Twelve identical coils sit on the teeth of a motor core, 72,000 a year. Each needs 18 turns for 14 A continuous and 37 A briefly, at class F temperatures. It is slid on from the tooth's outer end, already finished.

Coordinates: y along the tooth from the motor's axis, x across it, z from the core's front face.

- Tooth with insulation: 6.8 mm wide; core 90 mm long; end saddles stand 4.27 mm out at both ends.
- Inner stop: y = 22.95 mm. The slot's outer insulation allows wire to about y = 39.5 beside the tooth.
- The next coil shares the slot, so stay on this side of a plane at 15° to the tooth.
- Rear: a cap leaves 8.4 mm above the core. Both ends go straight on through funnels in the cap, which narrow to 1.8 mm, and through 2 mm holes in a board whose rear face is at z = 104.6, at (4.4, 39.4) and (-5.9, 37.9). They are soldered on that face.

Both ends must leave at the outer rim, so the winding has two layers: down the tooth and back up. The first layer takes ten turns between stop and outer insulation. The second lies in its grooves and takes eight; a ninth would cross the 15° plane into the next coil.

The wire is 1.6 mm self-bonding enamelled copper, 1.66 mm over the enamel. At 14 A it carries 7 A/mm². About 4 m of it has 0.034 Ω cold. It is bent turn by turn, then pressed and baked on a mandrel, so the coil keeps its size when it is pushed on.

It clears the insulated tooth by 0.2 mm a side and each saddle by 0.3 mm. Wire this thick is stiff enough to serve as its own pin: both ends stand 1 mm out of the board and are chamfered to find their holes. Solder won't take on the enamel, so after baking a rotary stripper takes it off the last 3 mm of each end: 1.6 mm in the board, 1 mm beyond it and 0.4 mm to spare. The model draws the wire at its bare size throughout, so the stripped length doesn't show there. The start steps outward by 0.7 mm to clear the last turn.

The model, in build123d:

```python
"""Coil. Eighteen turns of self-bonding enamelled wire, pressed and baked to size on a mandrel; both ends stand through the connection board."""

from math import cos, radians, sin
from build123d import *

LEAD_IN = 0.5
SHEET = 0.5
SHEETS = 180
STACK = SHEET * SHEETS
TOOTH_W = 6.4
LINER_T = 0.2
LINER_PROUD = 2.8
LINER_PLAY = 0.2
WIRE_D, WIRE_PITCH, WIRE_BEND_R, FIRST_ROW, LAYER_TURNS = 1.6, 1.66, 2.4, 38.7, (10, 8)  # the pitch is the size over the enamel
START_JOG, START_JOG_L = 0.7, 2
COIL_PLAY = 0.2
LEDGE = LINER_PROUD + LINER_PLAY
SPACER_H = 13
BOARD_T = 1.6
PIN_PROUD = 1  # the last 3 of each end are stripped of enamel for soldering
PIN_CHAMFER = 0.3


def polar(r, angle):
    return r * cos(radians(angle)), r * sin(radians(angle))


def coil_corners():
    """The wire's way: down the first layer, and back up the second in the first one's grooves. The start steps outward, clear of the last turn."""
    x, tip, jog = TOOTH_W / 2 + LINER_T + COIL_PLAY + WIRE_PITCH / 2, STACK + SPACER_H + BOARD_T + PIN_PROUD, STACK + LEDGE + LEAD_IN
    corners = [(x, FIRST_ROW + START_JOG, tip), (x, FIRST_ROW + START_JOG, jog + START_JOG_L)]
    for layer, turns in enumerate(LAYER_TURNS):
        out, down = polar(layer * WIRE_PITCH, 30)
        side, crown = x + out, LEDGE + WIRE_BEND_R + layer * WIRE_PITCH
        rows = [FIRST_ROW - down - WIRE_PITCH * k for k in range(turns)]
        for y in reversed(rows) if layer else rows:
            corners += [(side, y, jog if y == FIRST_ROW else STACK + crown), (side, y, -crown), (-side, y, -crown), (-side, y, STACK + crown)]
        corners[-1] = (-side, y, tip if layer else STACK + crown + WIRE_PITCH)
    return corners


with BuildPart() as part:
    with BuildLine() as path:
        FilletPolyline(*coil_corners(), radius=WIRE_BEND_R)
    with BuildSketch(Plane(coil_corners()[0])):
        Circle(WIRE_D / 2)
    sweep(path=path.wire())
    chamfer(part.faces().filter_by(GeomType.PLANE).edges(), PIN_CHAMFER)

result = part.part
```
